Right half of a survey drone's fuselage shell, closed against a left half at the centre plane. In mm: x aft of the nose tip, y right, z above ground.
1. Inside: batteries 180 wide and 112 high on z 260, x 500 to 710.
2. Tail: motor wall at x 1,358, centred on z 348.
3. Wing: meets a section 398 long at y 150, x 670 to 1,068, set at 2° nose up, its chord plane at z 397 at x 820. M5 bolts enter from above at x 731 and 928, y 136.
4. Belly at z 240: damped camera neck, 30 across, x 210; flush payload plate 188 × 128, x 868; M5 leg screws, x 497 and 997, y 16 and 44.
5. Top: hatches, x 70 to 675 and 880 to 1,196; M6 aerial stud, x 727.
6. Flank (x, z): 8 mm probe (330, 325); M6 switch (440, 365); cooling plate 116 × 52 (1,085, 335).
7. Bonded frames carry the main loads. Rain, 35 m/s.
8. 100 a year.

The frames take the loads, so this shell has to hold a smooth shape and keep most rain out. I form it from ASA sheet, 2.5 mm thick, over a raised tool, then rout the openings. The wall is drawn at 1.3 mm, as the sheet thins: at its fullest the half is 218 mm high but about 394 mm round, which leaves 2.5 × 218 / 394 = 1.4 mm on average. The wing root is drawn deeper and comes out thinner.

The seam lies on the centre plane. Belly and crown slope 0.045 mm per mm away from it, about 2.6°, so that the half draws off sideways. Apart from the wing root it is at most 118 mm deep, which leaves room for cables beside the 90 mm half of the battery block.

The wing root grows out of the flank in the same sheet, with a fillet underneath, so no joint is needed between pod and root.

Openings follow the neighbours. The payload plate has 0.6 mm all round. The camera neck has 3 mm, because it moves on its dampers. An 11 mm hole over each wing bolt passes a 9.5 mm screw head. A 5 mm drain at x 745 lets water out.

The part in build123d (millimetres):

```python
"""Pod right."""

import functools
import math
from bisect import bisect
from build123d import *

SEAM = 0.08  # half of the glue line between two half shells
SKIN = 1  # wing and tail skins
POD_WALL = 1.3
DRAFT = 0.045  # the belly's and the crown's slope from the centre seam
POD = [
    (0, 3, 317, 320, 323, 0, 0),
    (30, 22, 286, 323, 340, 0, 0),
    (85, 48, 249, 331, 361, 0.3, 0),
    (150, 71, 240, 343, 383, 0.8, 0),
    (260, 96, 240, 362, 411, 1, 0),
    (420, 113, 240, 384, 437, 1, 0),
    (560, 118, 240, 396, 452, 1, 0),
    (720, 118, 240, 400, 458, 1, 0),
    (880, 115, 240, 392, 455, 1, 0),
    (1030, 105, 240, 379, 441, 1, 0.2),
    (1200, 79, 264, 365, 415, 1, 0.6),
    (1358, 46, 305, 362, 391, 1, 1),
]
POD_LENGTH, KEEL = POD[-1][0], 240
FILLET = [(55, 85), (80, 55), (100, 31), (112, 17), (120, 9), (128, 4), (138, 1), (150, 0), (160, -0.3)]  # wing root: y, drop of the underside
ROOT_BLUNT = 2  # the root's trailing edge is thicker than the wing's
FRONT_HATCH, FRONT_HATCH_LENGTH = Pos(70, 0, 346) * Rot(0, -9, 0), 615
BAY_HATCH, BAY_HATCH_LENGTH = Pos(880, 0, 441) * Rot(0, 8.5, 0), 320
HATCH_GAP = 0.6
ANTENNA_X = 727
PROBE_X, PROBE_Z, SWITCH_X, SWITCH_Z = 330, 325, 440, 365  # pitot probe and arming switch on the right side
POD_COOLER = (116, 52)
POD_COOLER_AT = (1085, 335)
DRAIN_AT, DRAIN_D = (745, 16), 5
PAYLOAD_X = 868
PAYLOAD_PLATE = (188, 128)
STRUT_X = (497, 997)
STRUT_BOLTS = [(0, y) for y in (44, 16, -16, -44)]
WING = Pos(820, 0, 397) * Rot(0, 2, 0)
ROOT_Y = 150
ROOT_EDGES = (-150, 248)
EDGE = 1.3  # half of the trailing edge's thickness
FLANKS = {"belly": (0.042, 0.22, 0.08, 0.034), "fin": (0.078, 0.32, 0.13, 0.05)}  # slope of the flat, where it starts, two shape factors
ROOT_PINS = [(-90, 13), (108, 9)]
WING_BOLT_Y = 136
ROOT_BLOCK_Z = (-8, 18)
DRIVER_HOLE = 11
BALL_X = 210
GIMBAL_HOLE = 36
UP = (Align.CENTER, Align.CENTER, Align.MIN)
CUT = Mode.SUBTRACT


def slab(x0, x1, y0, y1, z0, z1):
    return Solid.make_box(x1 - x0, y1 - y0, z1 - z0, Plane((x0, y0, z0)))


def rod(d, start, end):
    along = Vector(end) - Vector(start)
    return Solid.make_cylinder(d / 2, along.length, Plane(start, z_dir=along))


def spot(place, *point):
    return (place * Pos(*point)).position


def way(place, *direction):
    return spot(place, *direction) - place.position


def mix(a, b, share):
    return a + (b - a) * share


def solve(rising, low=0.0, high=1.0):
    for _ in range(40):
        middle = (low + high) / 2
        low, high = (low, middle) if rising(middle) > 0 else (middle, high)
    return low


def bezier(points, t):
    while len(points) > 1:
        points = [[mix(u, v, t) for u, v in zip(a, b)] for a, b in zip(points, points[1:])]
    return points[0]


def outline(runs, place):
    """A closed wire: each run is a corner or the four points of a curve, and straight lines join the runs."""
    edges = []
    for run, following in zip(runs, runs[1:] + runs[:1]):
        if len(run) > 1:
            edges.append(Edge.make_bezier(*map(place, run)))
        if math.dist(run[-1], following[0]) > 1e-6:
            edges.append(Edge.make_line(place(run[-1]), place(following[0])))
    return Wire(edges)


def faired(rows, x):
    """The row at x, on curves that pass through the given rows and never overshoot them."""
    rates = [[(v - u) / (b[0] - a[0]) for u, v in zip(a, b)] for a, b in zip(rows, rows[1:])]
    slopes = [rates[0], *([2 * p * q / (p + q) if p * q > 0 else 0 for p, q in zip(a, b)] for a, b in zip(rates, rates[1:])), rates[-1]]
    if x >= rows[-1][0]:
        return [a + (x - rows[-1][0]) * s for a, s in zip(rows[-1], slopes[-1])]
    k = max(bisect([r[0] for r in rows], x) - 1, 0)
    h = rows[k + 1][0] - rows[k][0]
    t = (x - rows[k][0]) / h
    return [bezier([[a], [a + h * p / 3], [b - h * q / 3], [b]], t)[0] for a, b, p, q in zip(rows[k], rows[k + 1], slopes[k], slopes[k + 1])]


def pod_curves(x, wall=0.0):
    """The right half of the pod's section as (y, z), wall inside its surface: keel, side and roof."""
    row, ahead = faired(POD, x), faired(POD, x + 1)
    _, w, keel, shoulder, crown, chine, roof = row
    side, floor, top = (wall * math.hypot(1, ahead[i] - row[i]) for i in (1, 2, 4))
    flat, knee, eave = mix(0.15, 0.6, chine) * w, mix(0.55, 0.97, chine) * w, mix(0.55, 0.85, roof)
    lower = [
        (flat - 0.15 * side, keel + floor + DRAFT * flat),
        (knee - mix(0.5, 1, chine) * side, keel + floor + DRAFT * knee),
        (mix(0.92, 0.97, chine) * w - side, mix(keel, shoulder, mix(0.5, 0.12, chine)) + mix(0.5, 0.2, chine) * floor),
        (w - side, shoulder),
    ]
    upper = [
        (w - side, shoulder),
        (0.94 * w - side, mix(shoulder, crown, eave) - eave * top),
        (eave * (w - side), crown - top - DRAFT * eave * w),
        (0, crown - top),
    ]
    return (0, keel + floor), lower, upper


def pod_section(x, wall=0.0, skirt=0):
    """The whole section, or with a skirt its right half, run on so far past the seam."""
    keel, lower, upper = pod_curves(x, wall)
    if skirt:
        runs = [[(-skirt, keel[1] - DRAFT * skirt)], lower, upper, [(-skirt, upper[3][1] + DRAFT * skirt)]]
    else:
        runs = [[keel], lower, upper, *([(-y, z) for y, z in run[::-1]] for run in (upper, lower))]
    return outline(runs, lambda p: Vector(x, *p))


def wall_section(x):
    """The wall of the right half, from seam to seam."""
    sides = [[[(SEAM, keel[1])], lower, [*upper[:3], (SEAM, upper[3][1])]] for keel, lower, upper in (pod_curves(x), pod_curves(x, POD_WALL))]
    return outline([*sides[0], *(run[::-1] for run in sides[1][::-1])], lambda p: Vector(x, *p))


def stations(start, end):
    count = max(round((end - start) / 18), 8)
    return [mix(start, end, math.sin(math.pi / 2 * k / count) ** 2) for k in range(count + 1)]


@functools.cache
def pod_body(wall=0.0, skirt=0, start=0.0, end=POD_LENGTH):
    return Solid.make_loft([pod_section(x, wall, skirt) for x in stations(start, end)])


def side_place(x, z):
    """A place on the pod's right side, with z along its normal."""
    point = lambda x, t: Vector(x, *bezier(pod_curves(x)[1], t))
    t = solve(lambda t: point(x, t).Z - z)
    normal = (point(x, t + 0.01) - point(x, t - 0.01)).cross(point(x + 1, t) - point(x - 1, t))
    return Plane(point(x, t), x_dir=normal.cross(Vector(0, 0, 1)), z_dir=normal).location


def flank(kind, le, te, wall=0.0, drop=0.0):
    """One side of an aerofoil as (x, height), wall inside its surface: the curve from the nose, and the corner at the tail."""
    chord = te - le
    if kind == "crown":
        tail = (te - wall, EDGE - 0.8 * wall)
        return [(le + wall, 0), (le + 0.004 * chord + wall, 0.087 * chord + EDGE / 2 - 0.95 * wall), (le + chord / 3, 0.173 * chord + EDGE - 1.2 * wall), tail], tail
    slope, flat, knee, nose = FLANKS[kind]
    on_flat = lambda x: (x, slope * (te - x) + EDGE - wall + drop * (0.15 + (te - x) / chord))
    return [(le + wall, 0), (le + 0.002 * chord + wall + 0.05 * drop, nose * chord - wall + 0.8 * drop), on_flat(le + knee * chord), on_flat(le + flat * chord)], on_flat(te - wall)


WING_FOIL = ("crown", "belly")


def foil(y, edges, wall=0.0, kinds=WING_FOIL, drop=0.0, rise=0.0, blunt=0.0):
    (top, top_tail), (under, under_tail) = flank(kinds[0], *edges, wall), flank(kinds[1], *edges, wall, drop)
    x, high, low, broken = top_tail[0], top_tail[1] + rise + blunt, -under_tail[1] - blunt, (1.6 - 0.5 * wall) * bool(blunt)
    tail = [(x - broken, high), *[(x, high - broken), (x, low + broken)] * bool(blunt), (x - broken, low)]
    crown = [(x, z + rise * (z > 0)) for x, z in top[:3]] + [tail[0] if top[3] == top_tail else top[3]]
    runs = [crown, *([corner] for corner in tail), [(x, -z) for x, z in under[::-1]]]
    return outline(runs, lambda p: Vector(p[0], y, p[1]))


def root_fillet(wall=0.0):
    """The wing root that grows out of the pod's side, in the wing's frame. Its inside lies level with the skins' inside."""
    sections = []
    for y in range(FILLET[0][0], FILLET[-1][0] + 1, 5):
        drop, grow = faired(FILLET, y)[1], DRAFT * (ROOT_Y - y)
        steep = math.hypot(1, 0.9 * (faired(FILLET, y + 1)[1] - drop)) - 1
        edges = (ROOT_EDGES[0] - 0.2 * drop - grow, ROOT_EDGES[1] + 0.5 * drop + grow)
        sections.append(foil(y, edges, SKIN - POD_WALL + wall, drop=drop + grow + (POD_WALL - wall) * steep, rise=grow - 0.04 * drop, blunt=ROOT_BLUNT))
    return Solid.make_loft(sections)


def pod_holes():
    """Routed after forming, in the right half: where, which way, how large."""
    bolts = [((x, y, KEEL - 2), (0, 0, 1), 6) for x in STRUT_X for _, y in STRUT_BOLTS if y > 0]
    return [*bolts, ((*DRAIN_AT, KEEL - 2), (0, 0, 1), DRAIN_D), ((ANTENNA_X, 0, faired(POD, ANTENNA_X)[4] + 2), (0, 0, -1), 6.6)]


def belly_opening():
    """Round the payload plate"""
    with BuildSketch() as opening:
        with Locations((PAYLOAD_X, 0)):
            RectangleRounded(PAYLOAD_PLATE[0] + 2 * HATCH_GAP, PAYLOAD_PLATE[1] + 2 * HATCH_GAP, 8 + HATCH_GAP)
    return opening.sketch


PROBE_Y, SWITCH_SEAT = side_place(PROBE_X, PROBE_Z).position.Y, side_place(SWITCH_X, SWITCH_Z)
SIDE_HOLES = [((PROBE_X, PROBE_Y + 3, PROBE_Z), (0, -1, 0), 8.1), (spot(SWITCH_SEAT, 0, 0, 3), way(SWITCH_SEAT, 0, 0, -1), 6.2)]
ROOT_HOLES = [(spot(WING, x, WING_BOLT_Y, z + ROOT_BLOCK_Z[1] + 8), way(WING, 0, 0, -1), DRIVER_HOLE) for x, z in ROOT_PINS]  # over the wing bolts


@functools.cache
def pod_half():
    with BuildPart() as nose:
        extrude(Face(pod_section(0, 0.2)), 1, dir=(1, 0, 0))
        split(bisect_by=Plane.XZ.offset(-SEAM - 0.02), keep=Keep.BOTTOM)
    with BuildPart() as root:
        add(root_fillet().moved(WING))
        split(bisect_by=Plane.XZ.offset(-ROOT_Y))
        add(pod_body(POD_WALL / 2, 4, 600, 1150), mode=CUT)
    with BuildPart() as pod:
        add(Solid.make_loft([wall_section(x) for x in stations(0, POD_LENGTH)]))
        add([nose.part, root.part])
        add(root_fillet(POD_WALL).moved(WING), mode=CUT)
        for hatch, length in ((FRONT_HATCH, FRONT_HATCH_LENGTH), (BAY_HATCH, BAY_HATCH_LENGTH)):
            add(slab(0, length, -10, 140, 0, 80).moved(hatch), mode=CUT)
        with Locations((BALL_X, 0, KEEL)):
            Cylinder(GIMBAL_HOLE / 2, 12, rotation=(0, 0, -90), mode=CUT)
        extrude(Plane.XY.offset(KEEL - 2) * belly_opening(), 10, mode=CUT)
        for at, along, d in [*pod_holes(), *ROOT_HOLES]:
            with Locations(Plane(at, x_dir=(0, -1, 0), z_dir=along)):
                Cylinder(d / 2, 10, align=UP, mode=CUT)
    return pod.part


def pod_window():
    """The opening for the pusher controller's cooling plate, as (x, z)."""
    with BuildSketch() as opening:
        with Locations(POD_COOLER_AT):
            RectangleRounded(POD_COOLER[0] + 1, POD_COOLER[1] + 2, 4)
    return opening.sketch


with BuildPart() as pod:
    add(pod_half())
    extrude(Plane.XZ * pod_window(), -ROOT_Y, mode=CUT)
    for at, along, d in SIDE_HOLES:
        add(rod(d, at, Vector(at) + Vector(along) * 10), mode=CUT)

result = pod.part
```
